Leaves and fingers must stay out of a pump that draws 61 m³/h from a pond. Its outlets pass lumps of up to 8 mm, so nothing near that size may get in.

Heights count from the top of the foot plate, on the pump's axis. That 10 mm plate closes the bottom but for six 5 mm drain holes, and has four 8 mm holes on a 137.5 mm circle, at 45, 135, 225 and 315 degrees, to locate this part. The pump's suction cover is 132 mm across, from 251.5 to 263.5 mm. Above it come the outlets' ring and then the outlets, which must stay free. Three 16 mm rods stand round it at 84 mm radius.

It is taken off with the foot plate and brushed clean once a year. Fresh or brackish water; 40 a year. Aluminium anodes on the pump's frame protect its stainless parts, this one too; they are changed yearly, in brackish water every half year.

A cylinder between foot plate and suction cover has room for a large intake. It is 1.5 mm stainless 304 sheet, slotted by laser in the flat, rolled and welded along one seam.

The bore is 136 mm and the height 261 mm. The top edge overlaps the suction cover by 9.5 mm with a 2 mm gap all round, narrower than the slots, so the pump needs no seal there and the basket drops straight off. It ends below the outlets.

There are 144 slots, 4 by 54 mm, in four rows of 36. They open about 30,600 mm², so 61 m³/h enter at 0.55 m/s, which is gentle on leaves. The 4 mm width is half that of the outlets and keeps fingers out. The seam runs between two columns.

Four tabs, 7.5 mm wide and 8 mm long, drop into the foot plate's holes. They centre the screen and are the only places where it is welded to the plate.

The model, in CadQuery:

```python
"""Screen. Rolled sheet with its welded seam on +x; whatever gets through its slots also clears the outlets."""

import cadquery as cq

CAGE_D = 190
FOOT_T = 10
MOUNT_Z = 360  # top of the ring that carries the pump, above the foot plate's underside; SHEAR_Z counts from it
CHAMBER_H = 44
PILOT_L = 2
HUB_L = 36
FACE_GAP = 0.75  # over and under the pump's impeller
SHEAR_BAND = 5
SHEAR_H = SHEAR_BAND + HUB_L + 2 * FACE_GAP + PILOT_L
SHEAR_Z = PILOT_L - CHAMBER_H - SHEAR_H
SCREEN_BORE, SCREEN_T, SCREEN_GAP, SCREEN_SEAM = 136, 1.5, 2.5, 0.4
SCREEN_H = MOUNT_Z + SHEAR_Z - SCREEN_GAP - FOOT_T
SCREEN_COLUMNS, SCREEN_ROWS, SCREEN_SLOT_W, SCREEN_SLOT_L, SCREEN_ROW_PITCH, SCREEN_FIRST_ROW = 36, 4, 4, 54, 62, 38
SCREEN_TAB_W = 7.5
SCREEN_TAB_L = 8
SCREEN_TAB_ANGLES = (45, 135, 225, 315)


screen = (
    cq.Workplane("XY", origin=(0, 0, -SCREEN_TAB_L))
    .circle(SCREEN_BORE / 2 + SCREEN_T)
    .circle(SCREEN_BORE / 2)
    .extrude(SCREEN_TAB_L + SCREEN_H)
)

between_tabs = cq.Workplane("XY").circle(CAGE_D / 2).extrude(-SCREEN_TAB_L)
for angle in SCREEN_TAB_ANGLES[:2]:
    bar = cq.Workplane("XY").rect(2 * CAGE_D, SCREEN_TAB_W).extrude(-SCREEN_TAB_L)
    between_tabs = between_tabs.cut(bar.rotate((0, 0, 0), (0, 0, 1), angle))
screen = screen.cut(between_tabs)

screen = screen.cut(
    cq.Workplane("XY").box(SCREEN_BORE, SCREEN_SEAM, SCREEN_H, centered=(False, True, False))
)

slot = cq.Workplane("YZ").slot2D(SCREEN_SLOT_L, SCREEN_SLOT_W, 90).extrude(3 * SCREEN_T).val()
for row in range(SCREEN_ROWS):
    slots = (
        cq.Workplane("XY", origin=(0, 0, SCREEN_FIRST_ROW + row * SCREEN_ROW_PITCH))
        .polarArray(SCREEN_BORE / 2 - SCREEN_T, 0.5 * 360 / SCREEN_COLUMNS, 360, SCREEN_COLUMNS)
        .eachpoint(lambda loc: slot.moved(loc))
    )
    screen = screen.cut(slots)

result = screen
```
